A wafer pod's cover gets a handle on each side, for hands and for a robot's fork. Datum: the pod's axis, and z = 0 at the heads of the posts that carry the handle.

- Posts, 9 mm across, stand at x = 113, y = ±117. Each has a 3 mm pilot hole for a 3.5 mm screw for plastics. Cover and posts are clear polycarbonate, an insulator.
- They stand in corner notches of the cover, whose walls are at x = 103 and y = ±107.5. Between the notches the side wall is at x = 126.3, with a finger recess back to x = 115 for |y| below 52.
- The fork lifts from below at z = 0, between x = 145 and 152, |y| up to 60. A V-shaped tooth, 14 wide and 7 deep, centres it at y = 0.
- The pair lifts 50 N.
- Screw holes mustn't trap dirt. Static charge must drain.
- 600 a year, and many more for separate pods.

Each handle carries 25 N and must suit both fingers and a fork. I mould it in dissipative polycarbonate, which is tough and drains charge into an earthed hand or fork. The cover is an insulator, so between lifts nothing drains the handle. That misses the need: the cover must get a clear dissipative coat on its outside, from the posts' heads down to its rim, and stand on an earthed surface.

The main bar is 28 mm high and 3.4 mm thick. With 25 N in the middle of its 234 mm span, the stress is 25 x 234 / 4 / 444 = 3.3 MPa. The fork lifts some 20 mm outside the bar, which twists each half with 12.5 x 20 = 250 N mm and adds 3 x 250 / (28 x 3.4²) = 2.3 MPa of shear. Polycarbonate bears both easily. The bar runs just outside the side wall and leaves 11.6 mm to the recess behind it, room for fingertips but not for whole fingers. To lift, fingers hook under the handle's lower edge, which is 25 mm wide. A tapered loop in the middle, with 2.8 mm walls, gives a second hold from outside; its opening narrows from 12 mm at the bottom to 8.6 mm at the top, too little to put a finger through.

The ends slant round into the corner notches and finish in eyes over the posts. Shallow grooves there keep fingers from slipping. They lie across the mould's pull, so a slide at each end must form them. Below each 10.8 mm screw well remains a 2.5 mm floor for the screw head, and the well's round mouth can be closed with a plug.

For the fork, a 3.5 mm shelf runs along the lower edge out to x = 152, with a matching V notch. Thick ends are cored from below to avoid sink marks.

The model, in CadQuery:

```python
"""Handle. The handle on the side of +x; its origin lies on the pod's axis, level with the posts' heads."""

from math import cos, radians, sin, tan
import cadquery as cq


def polar(radius, angle):
    return radius * cos(radians(angle)), radius * sin(radians(angle))


def slope(angle):
    return tan(radians(angle))


def mirrored(half):
    """A closed outline from its half on the side of +y."""
    points = [(x, -y) for x, y in half] + [(x, y) for x, y in reversed(half) if y]
    return [*points, points[0]]


SIDES = (1, -1)
EDGE_BREAK = 0.5
DRAFT, LEAST_DRAFT = 1, 0.5
WALL, ROOT_R, RIB_ROOT_R, EDGE_R = 2.5, 1, 0.7, 1
NOTCH_R = 10
POST_X = 113
POST_Y = 117
BIG_CLEAR = 3.9
CAP_BORE = 10.8
HANDLE_H = 28
HANDLE_X = 130
HANDLE_T = 3.4
HANDLE_EYE_R = 9
HANDLE_SLANT, HANDLE_KNEE_R = 38, 6
HANDLE_CORE, HANDLE_CORE_R = [(127.5, 104), (127.5, 112.5), (120.5, 118), (118, 110.5)], 1.5
LOOP_X, LOOP_Y, LOOP_SLANT, LOOP_R, LOOP_TAPER, LOOP_T, LOOP_CORE_R = 144, 36, 35, 10, 6, 2.8, 1
SHELF_X, SHELF_Y, SHELF_T, SHELF_CORNER, SHELF_NOTCH, SHELF_R = 152, 68, 3.5, 8, 7, 2
GRIP_GROOVES, GRIP_PITCH, GRIP_D, GRIP_DEPTH = 4, 6, 5, 1.1


def handle_loop(inset):
    """The tapered loop in the handle's middle, solid."""
    start = HANDLE_X - 2 * LOOP_R
    half = [(x, LOOP_Y - inset / cos(radians(LOOP_SLANT)) - (x - HANDLE_X) * slope(LOOP_SLANT)) for x in (start, LOOP_X - inset)]
    plan = cq.Sketch().polygon(mirrored(half)).vertices(">X").fillet(LOOP_R - inset)
    loop = cq.Workplane("XY").placeSketch(plan).extrude(HANDLE_H, taper=LOOP_TAPER)
    back = HANDLE_X - (HANDLE_T - inset) / 2 - EDGE_BREAK
    front = (
        cq.Workplane("XZ")
        .polyline([(back, 0), (SHELF_X, 0), (SHELF_X, HANDLE_H), (back + HANDLE_H * slope(DRAFT), HANDLE_H)])
        .close()
        .extrude(POST_Y, both=True)
    )
    return loop.intersect(front)


# the slanted face at the handle's rear end touches the eye at slant; along runs toward the bar
out, along = polar(1, 90 - HANDLE_SLANT), polar(1, -HANDLE_SLANT)
slant = (POST_X + out[0] * HANDLE_EYE_R, POST_Y + out[1] * HANDLE_EYE_R)
inner = HANDLE_X - HANDLE_T
knee = (HANDLE_X, slant[1] - (HANDLE_X - slant[0]) * slope(HANDLE_SLANT))
knee_cut = HANDLE_KNEE_R * slope((90 - HANDLE_SLANT) / 2)
knee_low = knee[1] - knee_cut
knee_end = (knee[0] - along[0] * knee_cut, knee[1] - along[1] * knee_cut)
root_y = POST_Y - HANDLE_EYE_R
eyes = [(POST_X, side * POST_Y) for side in SIDES]
shelf = [
    (inner + HANDLE_T / 2, SHELF_Y),
    (SHELF_X - SHELF_CORNER, SHELF_Y),
    (SHELF_X, SHELF_Y - SHELF_CORNER),
    (SHELF_X, SHELF_NOTCH),
    (SHELF_X - SHELF_NOTCH, 0),
]

# the bar; its ends reach round into the cover's corner notches
handle = (
    cq.Workplane("XY")
    .moveTo(POST_X, -root_y)
    .threePointArc((POST_X - HANDLE_EYE_R, -POST_Y), (slant[0], -slant[1]))
    .lineTo(knee_end[0], -knee_end[1])
    .tangentArcPoint((HANDLE_X, -knee_low), relative=False)
    .lineTo(HANDLE_X, knee_low)
    .tangentArcPoint(knee_end, relative=False)
    .lineTo(*slant)
    .threePointArc((POST_X - HANDLE_EYE_R, POST_Y), (POST_X, root_y))
    .lineTo(inner - NOTCH_R, root_y)
    .tangentArcPoint((inner, root_y - NOTCH_R), relative=False)
    .lineTo(inner, NOTCH_R - root_y)
    .tangentArcPoint((inner - NOTCH_R, -root_y), relative=False)
    .close()
    .extrude(HANDLE_H, taper=LEAST_DRAFT)
)
handle = handle.union(handle_loop(0))
handle = handle.edges(
    cq.selectors.BoxSelector((HANDLE_X - 1, -LOOP_Y, 1), (HANDLE_X + 1, LOOP_Y, HANDLE_H - 1))
).fillet(ROOT_R)
handle = handle.faces(">Z").edges().fillet(EDGE_R)

# the shelf that a robot's fork lifts, with its centring notch
lip = cq.Sketch().polygon(mirrored(shelf)).vertices("not <X").fillet(SHELF_R)
ledge = (
    cq.Workplane("XY")
    .placeSketch(lip)
    .extrude(SHELF_T, taper=DRAFT)
    .faces(">Z")
    .edges("not <X")
    .fillet(EDGE_R)
)
handle = handle.union(ledge)
# where the bar and the loop stand on the shelf
handle = handle.edges(
    cq.selectors.BoxSelector(
        (HANDLE_X - 1, SHELF_CORNER - SHELF_Y, SHELF_T - 0.01),
        (LOOP_X, SHELF_Y - SHELF_CORNER, SHELF_T + 0.01),
    )
).fillet(RIB_ROOT_R)

hollow = handle_loop(LOOP_T).faces("<X").edges("not |Y").fillet(LOOP_CORE_R)
handle = handle.cut(hollow)

# the ends are cored from below
pocket = cq.Sketch().polygon([*HANDLE_CORE, HANDLE_CORE[0]]).vertices().fillet(HANDLE_CORE_R)
pockets = (
    cq.Workplane("XY")
    .placeSketch(pocket)
    .extrude(HANDLE_H - WALL, taper=LEAST_DRAFT)
    .faces(">Z")
    .edges()
    .fillet(ROOT_R)
)
handle = handle.cut(pockets).cut(pockets.mirror("XZ"))

# grooves for the fingers across the slanted ends
lift = GRIP_D / 2 - GRIP_DEPTH
groove_start = (
    slant[0] + out[0] * lift - along[0] * HANDLE_H,
    slant[1] + out[1] * lift - along[1] * HANDLE_H,
    HANDLE_H / 2,
)
grooves = (
    cq.Workplane(cq.Plane(origin=groove_start, xDir=(0, 0, 1), normal=(along[0], along[1], 0)))
    .rarray(GRIP_PITCH, 1, GRIP_GROOVES, 1)
    .circle(GRIP_D / 2)
    .extrude(2 * HANDLE_H)
)
handle = handle.cut(grooves).cut(grooves.mirror("XZ"))

# the eyes: a drafted bore for the cap, then a clearance hole through the floor
cap_depth = HANDLE_H - WALL
cap = (
    cq.Workplane(obj=cq.Solid.makeCone(CAP_BORE / 2 - cap_depth * slope(LEAST_DRAFT), CAP_BORE / 2, cap_depth))
    .faces("<Z")
    .edges()
    .fillet(ROOT_R)
)
for x, y in eyes:
    handle = handle.cut(cap.translate((x, y, WALL)))
handle = handle.cut(cq.Workplane("XY").pushPoints(eyes).circle(BIG_CLEAR / 2).extrude(WALL))

result = handle
```
